This is the first bone of an artificial finger, 900 a year. From the knuckle pivot, with y to the back and z along the finger, it turns 0 to 90° on a 4.46 mm sleeve round a 10 mm wide knuckle. The sleeve's 6 mm head and the head of its screw stand 16.8 mm apart, outside the fork. At z = 43 it grips a 3.55 mm pin on which the outer segment turns, with a 10 mm hub that sweeps 12.5 mm and a heel that stops at z = 38 when straight. A link 2.5 mm thick crosses inside from (5, 8.6) to (-8, 47.5); its knuckle pin goes in sideways after assembly. A 2 x 16 mm drive pin at (-10, 13), on a link up to 6 mm wide, pulls toward the knuckle with 180 N. In a knock that pin must be free to run through (-9.5, 19) to (-7.5, 24.5). A return spring's leg presses on the inside of the back. Sweat and crumbs get in.

A hollow bone with forks at both ends and a curved slot would need several slides in a mould. Laser-sintered PA12 makes it in one piece, with the bores upright so that they stay round, and tumbling smooths the skin.

The drive pin decides the lower half. Its slot is 2.2 mm wide and closed at both ends, so the pin can't escape after a knock. The pocket for the drive link is 6.6 mm wide, which leaves 9.4 mm of pin on nylon: 180 / (2 x 9.4) = 9.6 MPa. Square cheeks keep that full width and put 3.3 mm of nylon under the pin.

Both forks are 10.4 mm wide inside, 0.2 mm of play on each side. Between them an 8 mm channel lets the crossing link swing, and the back wall behind it carries the spring's leg. A shoulder at z = 37.8 stops the heel. The far pin presses into a 3.5 mm bore, and a 2.6 mm cross hole admits the knuckle's link pin.

CAD program (build123d, mm):

```python
"""First segment."""

import math
from bisect import bisect
from itertools import accumulate
from build123d import *

PIN = 2
PRINT_PLAY = 0.2
TONGUE, FORK = 10, 16.6  # inner and outer member of every finger and thumb joint
GAP = TONGUE + 2 * PRINT_PLAY
PIVOT_D = 4.46
PIVOT_HEAD = 6
LINK_SLOT = 2.7
BREAK = 0.3  # room all round the knuckle's link pin as it goes in
FINGERS = {  # knuckle, fan, first segment, outer segment
    "index": ((29.5, 4, 93), 0, 43, 46),
    "middle": ((6, 6, 93), 1.5, 43, 54),
    "ring": ((-16, 5, 90), 5, 43, 46),
    "little": ((-38.5, 2, 83), 9, 36, 38),
}
ANCHOR = (5, 8.6)
DRIVE_PIN = (-10, 13)
DRIVE_SLOT = [DRIVE_PIN, (-9.5, 19), (-7.5, 24.5)]
EYE_UNDER, EYE_WAIST, EYE_TOP, EYE_FULL = 8.6, 26, 28, 8  # square cheeks close round the slot and carry the drive's pull
LINK_END = 2
MIDDLE_PIVOT_SEAT = 3.5
FIRST_ROOM, FIRST_POCKET = 8, 6.6  # widths inside the first segment: for the coupling link, for the drive link
FIRST_BACK_WALL, HEEL, HUB_SWEEP = 6.5, -5, 12.9
CUT, KEEP = Mode.SUBTRACT, Mode.INTERSECT
FIRST_LENGTHS = [first for _, _, first, _ in FINGERS.values()]


def closed(turns):
    """A face from turns (entry, middle, exit), joined by straight lines."""
    edges = []
    for (a, middle, b), following in zip(turns, turns[1:] + turns[:1]):
        if (a - b).length > 1e-6:
            edges.append(Edge.make_three_point_arc(a, middle, b))
        if (following[0] - b).length > 1e-6:
            edges.append(Edge.make_line(b, following[0]))
    return Face(Wire(edges))


def outline(corners):
    """A polygon with filleted corners."""
    points, turns = [Vector(c[0], c[1]) for c in corners], []
    for k, (p, corner) in enumerate(zip(points, corners)):
        r = corner[2] if len(corner) > 2 else 0
        u, v = (points[k - 1] - p).normalized(), (points[(k + 1) % len(points)] - p).normalized()
        half = math.acos(max(u.dot(v), -1)) / 2
        run = r / math.tan(half)
        turns.append((p + u * run, p + (u + v).normalized() * (r / math.sin(half) - r), p + v * run) if run > 1e-3 else (p, p, p))
    return closed(turns)


def disc(centre, d):
    return Pos(*centre) * Face(Wire.make_circle(d / 2))


def panel(a0, a1, b0, b1, r=0):
    return outline([(a0, b0, r), (a1, b0, r), (a1, b1, r), (a0, b1, r)])


def curved_slot(points, width):
    with BuildSketch(mode=Mode.PRIVATE) as slot:
        SlotArc(Edge.make_three_point_arc(*points), width)
    return slot.face()


def polar(r, angle):
    return r * math.cos(math.radians(angle)), r * math.sin(math.radians(angle))


def along_x(sketch, x0, x1, mode=Mode.ADD):
    return extrude(Plane.YZ.offset(x0) * sketch, amount=x1 - x0, dir=(1, 0, 0), mode=mode)


def across(sketch, width=60, mode=Mode.ADD):
    return along_x(sketch, -width / 2, width / 2, mode)


def along_y(sketch, y0, y1, mode=Mode.ADD, at=Location()):
    return extrude(at * (Plane.XZ.offset(-y0) * sketch), amount=y1 - y0, dir=Plane(at).y_dir, mode=mode)


def along_z(sketch, z0, z1, mode=Mode.ADD):
    return extrude(Plane.XY.offset(z0) * sketch, amount=z1 - z0, dir=(0, 0, 1), mode=mode)


def eased(rows, z):
    """The row at z, on curves through the rows that never overshoot them."""
    z = min(max(z, rows[0][0]), rows[-1][0])
    k = min(bisect([r[0] for r in rows], z), len(rows) - 1) - 1
    h = rows[k + 1][0] - rows[k][0]
    t, values = (z - rows[k][0]) / h, []
    for i in range(1, len(rows[0])):
        before, rate, after = ((rows[j + 1][i] - rows[j][i]) / (rows[j + 1][0] - rows[j][0])
                               for j in (max(k - 1, 0), k, min(k + 1, len(rows) - 2)))
        p, q = (2 * rate * other / (rate + other) if rate * other > 0 else 0 for other in (before, after))
        values.append(rows[k][i] + h * t * (p * (1 - t) ** 2 + rate * t * (3 - 2 * t) + q * t * (t - 1)))
    return values


def oval(front, back, count):
    """Points round a unit section: a fullness of 2 is an ellipse, 6 nearly square."""
    for k in range(count):
        c, s = polar(1, 360 * (k + 0.5) / count)
        n = back if s > 0 else front
        r = (abs(c) ** n + abs(s) ** n) ** (-1 / n)
        yield r * c, r * s


def section(count, z, x0, x1, y0, y1, front=2, back=2, mid=None, hollow=0):
    mid = (y0 + y1) / 2 if mid is None else mid
    depth = lambda u, v: y1 - mid if v > 0 else mid - y0 - hollow * (1 - u * u) ** 2 * (1 + 0.9 * u)
    return [Vector((x0 + x1) / 2 + u * (x1 - x0) / 2, mid + v * depth(u, v), z) for u, v in oval(front, back, count)]


def lofted(rings):
    return Solid.make_loft([Wire([Edge.make_spline(ring, periodic=True, parameters=list(range(len(ring) + 1)))]) for ring in rings])


def body(rows, wall=0, span=None, steps=14, count=24):
    """A smooth solid along z through the rows, or the room that a wall leaves inside it."""
    z0, z1 = span or (rows[0][0], rows[-1][0])
    fine = [z0 + (z1 - z0) * k / 600 for k in range(601)]
    sizes = [eased(rows, z)[:4] for z in fine]
    run = [0, *accumulate(math.hypot(fine[1] - z0, 2 * max(abs(p - q) for p, q in zip(a, b))) for a, b in zip(sizes, sizes[1:]))]
    rings = []
    for z in [fine[bisect(run, run[-1] * k / steps) - 1] for k in range(steps)] + [z1]:
        below, ring, above = (section(count, at, *eased(rows, at)) for at in (z - 1, z, z + 1))
        normals = [(ring[(k + 1) % count] - ring[k - 1]).cross(above[k] - below[k]).normalized() for k in range(count)]
        rings.append([p - Vector(n.X, n.Y) * (wall / (1 - n.Z ** 2)) for p, n in zip(ring, normals)])
    return lofted(rings)


length = FIRST_LENGTHS[0]

rows = [(-6, -8.8, 8.8, -14, 10, EYE_FULL, 3.5, 0), (11, -8.6, 8.6, -14, 9.6, EYE_FULL, 3, 0), (EYE_WAIST, -7.7, 7.7, -13, 9.2, 4, 2.8, 0),
        ((EYE_WAIST + length) / 2, -8, 8, -11, 9.4, 2.5, 2.8, 0), (length + 6, -8.2, 8.2, -10, 9.4, 3, 3, 0)]
shoulder = length + HEEL - PRINT_PLAY  # the outer segment's heel stops here
brow = max(length - 11, EYE_TOP)
side = [(-5.2, -4.9, 5.1), (5.2, -4.9, 5.1), (5.2, 8, 6), (8, 14.5), (11, 15.5), (11, shoulder), (4.8, shoulder),
        (4.8, length + 4.8, 4.7), (-4.8, length + 4.8, 4.7), (-4.8, length - 5, 6), (-8, brow, 6),
        (-15, brow - 4.5), (-15, EYE_UNDER, 2.5), (-5.2, EYE_UNDER, 1.5)]
knuckle_room = [(-6, -7), (12, -7), (12, 15), (-1, 15, 5), (-6, 8)]
outer_room = [(-HUB_SWEEP, length - HUB_SWEEP, HUB_SWEEP - 0.2), (FIRST_BACK_WALL - 1, length - HUB_SWEEP, 5),
              (FIRST_BACK_WALL - 1, length + 6), (-HUB_SWEEP, length + 6)]
with BuildPart() as part:
    add(body(rows, steps=8))
    across(outline(side), mode=KEEP)
    across(outline(knuckle_room), GAP, CUT)
    across(outline(outer_room), GAP, CUT)
    along_z(outline([(-FIRST_ROOM / 2, -10, 3.9), (FIRST_ROOM / 2, -10, 3.9), (FIRST_ROOM / 2, FIRST_BACK_WALL, 1),
                     (-FIRST_ROOM / 2, FIRST_BACK_WALL, 1)]), 0, length, CUT)
    across(panel(-16, -5, 5, 19.5, 1.5), FIRST_POCKET, CUT)
    across(curved_slot(DRIVE_SLOT, 2 * LINK_END + 1), FIRST_POCKET, CUT)
    along_y(panel(-2, 2, 10, length - 21, 0.5), -16, -5, CUT)
    across(outline([(5, 13), (8.2, 13), (5, 23)]), LINK_SLOT + PRINT_PLAY, CUT)
    across(curved_slot(DRIVE_SLOT, PIN + PRINT_PLAY), mode=CUT)
    across(disc(ANCHOR, PIN + 2 * BREAK), mode=CUT)  # lets the anchor pin in
    across(disc((0, 0), PIVOT_D + PRINT_PLAY), mode=CUT)
    across(disc((0, length), MIDDLE_PIVOT_SEAT), mode=CUT)
    for hand in (-1, 1):
        along_x(disc((0, 0), PIVOT_HEAD + 0.4), hand * FORK / 2, hand * FORK, CUT)
        with Locations((hand * 10.2, -1.5, length - 9.5)):
            Sphere(2.9, mode=CUT)

result = part.part
```
